Two of these blades make a clockwise folding propeller for a quadcopter, and 1,600 are needed a year. Each turns freely on a 6 mm post, parallel to the rotor's axis and 13 mm from it, in a gap 7 mm high that also holds a wave washer 0.7 mm thick when pressed; it swings out when spun and folds by at least 90° either way by hand. The pair gives 30 N at 7,600 rpm, the next rotor's axis is 423 mm away, and the work is outdoors, from -5 to 40 °C with showers.

A twisted, tapering shape at 1,600 a year is a case for moulding. PA6 with 30% glass fibre gives stiffness and a tough edge.

The tip is 173 mm from the pivot, so the propeller measures 372 mm and leaves about 50 mm to its neighbour. Pitch falls from 23° near the root to 14° and then 8° at the tip. Over the outer half, that advances about 160 mm a turn everywhere. The width falls from 41 to 19 mm and the thickness from 3 to 1.3 mm. The edges stay 0.8 mm thick, so that the mould fills.

The eye is 13 mm across and 6.3 mm high, with a 6.2 mm bore. At about 13 g, the blade pulls with 0.013 × 796² × 0.082 = 675 N, or 16 MPa in the eye's walls. The neck is 12 × 4.2 mm. Thrust alone would bend it with 15 × 110 / 35 = 47 MPa, and the outward pull relieves that.

The model, in build123d:

```python
"""Blade CW."""

import math
from build123d import *

EYE_D, EYE_H, EYE_BORE, NECK_W, NECK_T, NECK_L = 13, 6.3, 6.2, 12, 4.2, 11
BLADE_EDGE = 0.8
BLADE_ROWS = ((33, 18, -23, 23, 3), (90, 14.5, -18, 14, 2.1), (173, 9.5, -9.5, 8, 1.3))


def outline(points, radius=0):
    """A face through the corners (x, y) or (x, y, radius), each rounded."""
    corners, ends = [Vector(p[0], p[1]) for p in points], []
    for k, corner in enumerate(corners):
        r = points[k][2] if len(points[k]) > 2 else radius
        back, on = (corners[k - 1] - corner).normalized(), (corners[(k + 1) % len(corners)] - corner).normalized()
        half = math.acos(back.dot(on)) / 2
        ends.append((corner + back * (r / math.tan(half)), corner + (back + on).normalized() * (r / math.sin(half) - r), corner + on * (r / math.tan(half)), r))
    edges = []
    for k, (a, middle, b, r) in enumerate(ends):
        edges += [Edge.make_three_point_arc(a, middle, b)] if r else []
        edges.append(Edge.make_line(b, ends[(k + 1) % len(ends)][0]))
    face = Face(Wire(edges))
    return face if face.normal_at().Z > 0 else -face


def revolved(points):
    """A half section (radius, z), ready to revolve about Z."""
    return Plane.XZ * outline(points)


def aerofoil(x, lead, trail, pitch, thick, edge=BLADE_EDGE):
    """A flat-bottomed section, thickest at a third of the chord."""
    slope = math.tan(math.radians(pitch))
    at = lambda part, rise: Vector(x, lead + (trail - lead) * part, (lead + (trail - lead) * part) * slope + rise)
    back = [at(part, edge / 2 + (thick - edge) * rise) for part, rise in ((0, 0), (0.1, 0.65), (0.33, 1), (0.66, 0.68), (1, 0))]
    under = at(1, -edge / 2), at(0, -edge / 2)
    return Wire([Edge.make_spline(back, parameters=[0, 0.13, 0.35, 0.67, 1]), Edge.make_line(back[-1], under[0]), Edge.make_line(*under), Edge.make_line(under[1], back[0])])


def make_blade_ccw():
    """Blades are weighed and paired to 0.02 g, and each propeller is trimmed on a balancing spindle."""
    neck = [aerofoil(x, NECK_W / 2, -NECK_W / 2, 0, NECK_T, NECK_T - 0.4) for x in (0, NECK_L)]
    with BuildPart() as blade:
        add(Solid.make_loft(neck + [aerofoil(*BLADE_ROWS[0])], ruled=True))
        add(Solid.make_loft([aerofoil(*row) for row in BLADE_ROWS]))
        revolve(revolved([(0, -EYE_H / 2), (EYE_D / 2 - 0.1, -EYE_H / 2), (EYE_D / 2, 0), (EYE_D / 2 - 0.1, EYE_H / 2), (0, EYE_H / 2)]), Axis.Z)
        Hole(EYE_BORE / 2)
    return blade.part


with BuildPart() as blade:
    add(mirror(make_blade_ccw(), Plane.XZ, mode=Mode.PRIVATE))

result = blade.part
```
